- A switchboard's end is covered by a sheet-steel pan. One screw from outside holds the pan's front edge to the wall behind it. This part keeps the pan's face from being pulled in.
- Datum: the screw's axis, and the wall's outer face.
- Pan: 1.9 mm steel; its inner face is parallel to the wall, 16.1 mm away, with a 5.5 mm hole on the axis.
- Wall: 1.9 mm steel with a 3.8 mm pilot hole.
- Screw: 4.8 x 25 tapping screw, head 9.1 mm across.
- The part must stay on the pan when the pan is taken off.
- Load: the screw's clamping force, taken as 2 kN.
- Room: a rivet head on the wall, 3 mm high, begins 9.6 mm from the axis. At the switchboard's other end the wall has an 11 mm hole in its place, which begins 8.5 mm from the axis.
- It is hidden inside the pan, in damp air. 200 a year, two in each switchboard.

Without support the screw would dish the sheet, since 16 mm of air lies behind it. A plain ring under the screw carries the force straight to the wall. Its length is the gap, 16.1 mm, so the ring ends level with the pan's edges.

Mild steel can be welded to the pan, which keeps the ring in place when the pan comes off, and both are powder-coated together. Turning gives square ends and the exact length in one chucking; 200 a year justify no special tool.

The bore is 5.5 mm, like the hole in the pan, so the 4.8 mm screw passes freely and bites only in the wall. The outside is 16 mm, which clears the rivet head by 1.6 mm and the hole at the other end by 0.5 mm. That leaves a wall of 5.25 mm, thick enough to weld without burning through to the bore, and a broad foot on which the ring stands square. The pressure on the thin sheet is small: 2,000 / (π/4 x (16² - 5.5²)) = 11 MPa.

A ring of 19 mm could land on the rivet head and stand askew: the screw has (5.5 - 4.8) / 2 = 0.35 mm of play in the pan's hole, against 0.1 mm of room. At 16 mm that play still leaves 1.25 mm to the head and 0.15 mm to the hole.

The model, in CadQuery:

```python
"""End spacer. Welded under a screw inside a pan of that depth."""

import cadquery as cq

T = 1.9  # 2 mm sheet
SCREW_HOLE = 5.5
END_DEPTH = 18
SPACER_D = 16  # clears the rivet head on the wall, with the screw's play

depth = END_DEPTH
outer = SPACER_D
bore = SCREW_HOLE
length = depth - T

result = cq.Workplane("XY").circle(outer / 2).circle(bore / 2).extrude(length)
```
